- Carries a gripping pad on the end of a crank arm.
- Datum: the axis of the pad's pin, 19.95 across. The pad's flat back is 50 away; the pad is 120 high and 80 wide, with its middle 6 below the axis.
- The arm is a pair of plates 13.5 apart; this part works between them while the arm swings through about 80°.
- Force: 36 kN straight into the pad and about 5 kN downward.
- The pin has to turn with the pad, not in this part, and must not creep out sideways. It must come out for repair.
- 60 a year, two per product, in wet concrete dust.

Nearly all the force is a straight push from pin to pad, so a single flat lug in the middle is enough. It is laser-cut from 12 mm S355 plate, which leaves 1.5 mm between the arm's plates and welds to the pad.

The pin bears on it with 36 kN / (12 × 20 mm) = 150 MPa. The nose has a radius of 18, and the sides widen to a foot 90 high. That spreads the push over most of the pad and leaves room for welds above and below.

A 6 mm hole crosses the bore at mid-thickness, for a roll pin that locks the pad's pin against turning and creeping. It is square to the sloping upper edge, so the drill starts on a flat face and does not wander. It runs right through, so the roll pin can be driven out again.

CAD program (build123d, mm):

```python
"""Pad lug."""

from math import acos, atan2, cos, degrees, hypot, radians, sin
from build123d import *

ARM_TIP = 18
PAD_LUG_T = 12
PAD_LUG_BASE = 90
PAD_BACK = 50  # from the pin's axis to the pad's flat back
PIN_HOLE = 20
ROLL_PIN = 6


def polar(radius, angle, about=(0, 0)):
    return about[0] + radius * cos(radians(angle)), about[1] + radius * sin(radians(angle))


PAD_LOCK_WAY = degrees(atan2(PAD_LUG_BASE / 2, PAD_BACK) + acos(ARM_TIP / hypot(PAD_BACK, PAD_LUG_BASE / 2)))  # square to the lug's upper edge


def lug_outline(reach, base, nose):
    """A lug with its round nose at the origin and its foot at x = reach."""
    touch = degrees(atan2(base / 2, reach) + acos(nose / hypot(reach, base / 2)))
    with BuildSketch(mode=Mode.PRIVATE) as lug:
        with BuildLine():
            Polyline(polar(nose, -touch), (reach, -base / 2), (reach, base / 2), polar(nose, touch))
            ThreePointArc(polar(nose, touch), (-nose, 0), polar(nose, -touch))
        make_face()
    return lug.sketch


with BuildPart() as lug:
    extrude(lug_outline(PAD_BACK, PAD_LUG_BASE, ARM_TIP), PAD_LUG_T, dir=(0, 0, 1))
    Hole(PIN_HOLE / 2)
    with Locations(Plane((0, 0, PAD_LUG_T / 2), z_dir=(*polar(1, PAD_LOCK_WAY), 0))):
        Hole(ROLL_PIN / 2)

result = lug.part
```
